Please design the insulating tray that carries four copper combs in a 400 V pin busbar; 50,000 a year.

Measure from its front face, underside and mid-length. Spines, 1.8 thick, stand from height 1.2 to 6.8, front faces at 1.2, 6, 10.8 and 26.9. Bridges cross at 10.9 to 12.7. Behind each spine, 1.5 mm round pegs project 0.8 at height 6.8. Two 1.5 mm keys project 0.6 at height 3.5, the first at x −58.1, −76.1, −94.1 and −40.1 respectively, the second 5 further right.

End caps sit 213.2 apart, grip 40.8 across, pinch a floor and side walls 1.2 thick, and need 15.5 to 25.3 clear above the floor.

Combs must resist a 10 N pull, lift out by hand and not slide. Faults push spines sideways at 1.5 N/mm. Copper reaches 90 °C. Surface paths: 4 mm, pollution degree 2. Flame class V-0.

The section is constant apart from the key notches, so I extrude it, saw it to 213.2 mm and drill the notches. V-0 polycarbonate stays stiff beside 90 °C copper.

Ribs 1 mm thick and 10.7 mm high separate the spines and pass 0.2 mm under the bridges. The front wall, at 13 mm, covers the bridges' ends. The ribs beside the first three spines stand 1 mm clear of the copper, so the surface path runs on down to low beads. Those beads, and high ones in front of the two middle spines, keep the combs upright.

Behind each spine a catch bead overlaps the pegs by 0.4 mm. It sits 7.2 mm above the floor, where the rib bends easily: 1.5 × 1 × 0.4 / 7.2² = 1.2% strain. Its 30° ramps let a comb in and out.

Eight notches of 2.5 mm cut both rear beads so that the keys can drop in, with 0.12 mm of play each way.

A fault bends a rib to 1.5 × 2.8 × 6 = 25 MPa, well under yield.

The part in build123d (millimetres):

```python
"""Profile. Extruded tray: three phase slots, an empty channel, the neutral slot and another empty channel."""

from math import radians, tan
from build123d import *

LENGTH = 215.8
CAP_PLATE = 1.3
CAP_FLOOR = 0.7  # the lip under the profile
PROFILE_L, PROFILE_W = LENGTH - 2 * CAP_PLATE, 40.8
WALL, RIB_T, ROOT_R = 1.2, 1, 0.4
FRONT_H, REAR_H, RIB_H = 13, 11, 10.7
GAP = 1  # between a spine and the ribs, so that creepage from a crossing bridge runs down to the low beads
LOW_BEAD, HIGH_BEAD = (3.5, 1), (8.5, 0.4)  # height and land of the beads that keep a comb upright
FLANK, SLOT_PLAY = 45, 0.1  # their flanks, and the play between a spine and the low bead behind it
UNDERCUT, RAMP = 0.4, 30  # the catch bead, high on the rib where it springs easily, and its lead in and out
NOTCH_D, NOTCH_Z, NOTCH_SKIN = 2.5, 2.4, 0.05  # notches in the rear beads take the keys, clear of the rib
POLES = ["L1", "L2", "L3", "N"]
COPPER = 1.8
SLOT_PITCH = COPPER + 2 * GAP + RIB_T
SPINE_Y = {"L1": WALL + 2 * SLOT_PITCH, "L2": WALL + SLOT_PITCH, "L3": WALL, "N": 26.9}  # front faces
PEG_D, PEG_H, PEG_Z = 1.5, 0.8, 5.6  # half-sheared pegs in the teeth's roots snap under the catch bead
PRELOAD = 0.05  # the rib stays sprung by this much, about 1 N a peg, so that the comb doesn't rattle
KEY_X = (5, 10)
FEED_PIN, BRANCH_PIN = (6, 27.8, 4), (4, 24.7, 3)
FEED_X, FEED_PITCH = -99.1, 18
BRANCH_X, BRANCH_PITCH, BRANCHES = FEED_X + 67.4, 17.6, 8
NEUTRAL_SHIFT = 8.6
FRONT_ROW, ROW_GAP = 18.4, 10.2
REAR_ROW = FRONT_ROW + COPPER + ROW_GAP
CATCH_Z = WALL + PEG_Z + PEG_D / 2 + (UNDERCUT - PRELOAD) / tan(radians(RAMP)) + HIGH_BEAD[1] / 2
ON_BASE = (Align.CENTER, Align.MIN)


def teeth(pole):
    """Each tooth of a comb: x, offset from spine to pin, width, height above the spine's lower edge, tip radius."""
    n = POLES.index(pole)
    branches = [BRANCH_X + i * BRANCH_PITCH for i in range(BRANCHES)]
    pins = [(FEED_X + n * FEED_PITCH, REAR_ROW, FEED_PIN)]
    if pole == "N":
        pins += [(x + NEUTRAL_SHIFT, REAR_ROW, BRANCH_PIN) for x in branches]
    else:
        pins += [(x, FRONT_ROW, BRANCH_PIN) for x in branches[n::3]]
    return [(x, row - SPINE_Y[pole], width, top - CAP_FLOOR - WALL, r) for x, row, (width, top, r) in pins]


def keys(pole):
    """Both keys stand at the feed end, which is never cut off and from which the copper can expand."""
    return [teeth(pole)[0][0] + x for x in KEY_X]


def notches():
    """The middles of the profile's notches: x, y."""
    return [(x, y + COPPER + GAP - NOTCH_SKIN - NOTCH_D / 2) for pole, y in SPINE_Y.items() for x in keys(pole)]


ribs = [y + COPPER + GAP for y in SPINE_Y.values()] + [SPINE_Y["N"] - RIB_T]
walls = [(0, WALL, FRONT_H), *[(y, RIB_T, RIB_H) for y in ribs], (PROFILE_W - WALL, WALL, REAR_H)]
# Beads: rib face, direction, height, land, reach, flank. L3 and N lie on the wall in front instead
beads = [(SPINE_Y[pole] - GAP, -90, *bead, GAP, FLANK) for pole in ("L1", "L2") for bead in (LOW_BEAD, HIGH_BEAD)]
for y in SPINE_Y.values():
    beads += [(y + COPPER + GAP, 90, *LOW_BEAD, GAP - SLOT_PLAY, FLANK),
              (y + COPPER + GAP, 90, CATCH_Z, HIGH_BEAD[1], GAP - PEG_H + UNDERCUT, RAMP)]
with BuildPart() as profile:
    with BuildSketch(Plane.YZ) as section:
        Rectangle(PROFILE_W, WALL, align=Align.MIN)
        for y, thickness, height in walls:
            with Locations((y + thickness / 2, height / 2)):
                SlotOverall(height, thickness, rotation=90)
            with Locations((y, 0)):
                Rectangle(thickness, height / 2, align=Align.MIN)
        # Round roots, except where a spine lies on the wall
        roots = section.vertices().filter_by_position(Axis.Y, WALL - 0.01, WALL + 0.01)
        fillet([v for v in roots if min(abs(v.X - y) for y in SPINE_Y.values()) > ROOT_R], ROOT_R)
        fillet(section.vertices().group_by(Axis.Y)[0], WALL)
        for y, turn, z, land, reach, flank in beads:
            with Locations(Location((y, z), turn)):
                Trapezoid(land + 2 * reach / tan(radians(flank)), reach, flank, align=ON_BASE)
    extrude(amount=PROFILE_L / 2, both=True)
    # Notches for the keys, down through both rear beads
    with BuildSketch(Plane.XY.offset(NOTCH_Z)):
        with Locations(notches()):
            Circle(NOTCH_D / 2)
    extrude(amount=RIB_H, mode=Mode.SUBTRACT)

result = profile.part
```
